- Carries one suspension rocker of an indoor delivery robot on its steel base plate, which is 6.35 mm thick and can be reached from below.
- Datum: the plate's top and the rocker's middle plane. The pivot axis runs across the robot, 43.65 mm above the plate.
- Rocker: 34.0 mm wide over its bush flanges, flat underside 19.65 mm above the plate, swings 6° one way and 3° the other.
- Pivot pin: steel, 12 mm h8, 60 mm long. It must not turn or creep in the fork.
- Load: 320 N upward plus a sideways tilting moment of 15 N m; three times both over sills.
- Room: a battery 31 mm inboard of the middle plane, a brake that swings to within 27 mm behind the axis, a post 27 mm ahead of it.
- Dry, indoors. 400 a year.

The tilting moment decides more than the weight. Over cheeks 46 mm apart, 15 N m makes a pair of 330 N, so one cheek takes about 490 N with its share of the load. Tripled, that is 1,470 N on 12 × 11.9 mm, or 10 MPa. Aluminium 6061 is ample.

The cheeks are 11.9 mm thick because each also holds two M6 threads from below and an M5 set screw from above, which locks the pin. About 3 mm of metal stays on either side of the M6.

The fork is sawn from 38.1 x 63.5 mm bar, which leaves at least 6 mm to the brake. At 58 mm wide it stays 2 mm off the battery. The 12.02 mm bore is reamed while the block is solid, so both cheeks line up, and then the slot is milled. The slot is 34.2 mm wide, for 0.2 mm of side play. Its floor is 12 mm thick and stays 7.6 mm below the level rocker. The slot's top edges are chamfered 1 mm to lead the bushes in.

The part in CadQuery (millimetres):

```python
"""Rocker fork."""

import cadquery as cq

SLAB = 6.35
PITCH = {3: 0.5, 4: 0.7, 5: 0.8, 6: 1, 8: 1.25}
FULCRUM_Z = 150
FULCRUM_D = 12
FORK_SIZE, FORK_GAP, FORK_FLOOR, FORK_HOLES = (58, 38.1, 63.5), 34.2, 12, (46, 22)
BASE_Z = 100
BASE_TOP = BASE_Z + SLAB


def drilled_depth(d, depth):
    return depth + 3 * PITCH[d]


def tapped(d, depth):
    """Blind threads, drilled three pitches deeper."""
    core, floor = (d - PITCH[d]) / 2, drilled_depth(d, depth)
    return (
        cq.Workplane("XZ")
        .polyline([(0, 0), (d / 2, 0), (d / 2, depth), (core, depth), (core, floor), (0, floor + 0.6 * core)])
        .close()
        .revolve(360, (0, 0), (0, 1))
        .val()
    )


FORK_THREAD = 16
FORK_BORE, FORK_LEAD, FORK_PIN_Z = FULCRUM_D + 0.02, 1, FULCRUM_Z - BASE_TOP

wide, long, high = FORK_SIZE

gap = (
    cq.Workplane("XY", origin=(0, 0, FORK_FLOOR))
    .rect(FORK_GAP, 2 * long)
    .extrude(high - FORK_FLOOR)
)
pin_bore = (
    cq.Workplane("YZ", origin=(0, 0, FORK_PIN_Z))
    .circle(FORK_BORE / 2)
    .extrude(wide / 2, both=True)
)
# for the pin's set screws
set_screws = (
    cq.Workplane("XY", origin=(0, 0, FORK_PIN_Z))
    .pushPoints([(-FORK_HOLES[0] / 2, 0), (FORK_HOLES[0] / 2, 0)])
    .circle(5 / 2)
    .extrude(high - FORK_PIN_Z)
)
thread = tapped(6, FORK_THREAD)
feet = (
    cq.Workplane("XY")
    .rarray(*FORK_HOLES, 2, 2)
    .eachpoint(lambda loc: thread.moved(loc))
)

result = (
    cq.Workplane("XY")
    .box(*FORK_SIZE, centered=(True, True, False))
    .cut(gap)
    .edges("|Y and >Z")
    .filter(lambda e: abs(e.Center().x) < wide / 2 - FORK_LEAD)
    .chamfer(FORK_LEAD)
    .cut(pin_bore)
    .cut(set_screws)
    .cut(feet)
)
```
